On a gas strut's rod, this part sits between the rod's 7.96 mm shoulder and the piston's 11.5 mm end face, on a 4.9 mm spigot, with up to 2.5 mm of axial room. It ends the strut's travel by striking a bead in the 16 mm tube, whose crest is 14 mm across, with 700 N; it must not rub the tube, and must cover a fine groove in the piston's face out to a radius of about 5.5 mm. When the rod goes in, a rubber ring, 12.8 mm inside and 16 mm outside, with five round lugs, 2 mm across, that reach in to 11.6 mm, lies against it, and at least 4 mm² must stay open for gas inside that ring. Volume is 200,000 a year.

A flat stamping does all of this. The outside is 15.4 mm, which stays 0.3 mm off the tube yet overlaps the bead's crest by 0.7 mm a side.

Gas needs a way through where the ring does not cover, between the piston's 11.5 mm face and the ring's 12.8 mm bore. Four notches, 3 mm wide, are cut in from the rim to a radius of 5.5 mm. They leave about 6 mm² open inside the ring, between its lugs, and stop where the groove's cover must begin.

The four teeth between them take the stop. The bead loads their rims about 1.95 mm outside the piston's support, over some 24 mm of width: 6 × 700 × 1.95 / (24 × 2²) = 85 MPa at 2 mm thickness. That is low for S355. The notches' corners are rounded by 0.8 mm for the punch and against cracks, and tumbling takes off the burr. The hole is 5 mm.

CAD program (CadQuery, mm):

```python
"""Notched washer. Gas passes through the notches; the teeth stop on the tube's bead."""

import cadquery as cq

STACK_HOLE = 5
WASHER_D = 15.4  # overlaps the tube's bead, but stays clear of the bore, so that no sheared edge rubs it
NOTCHED_T, NOTCHES, NOTCH_W, NOTCH_ROOT, NOTCH_R = 2, 4, 3, 5.5, 0.8

result = (
    cq.Workplane("XY")
    .circle(WASHER_D / 2)
    .extrude(NOTCHED_T)
    .polarArray(NOTCH_ROOT, 0, 360, NOTCHES)
    .rect(WASHER_D, NOTCH_W, centered=(False, True))
    .cutBlind(NOTCHED_T)
    .edges("|Z")
    .fillet(NOTCH_R)
    .faces(">Z")
    .workplane(origin=(0, 0, 0))
    .hole(STACK_HOLE)
)
```
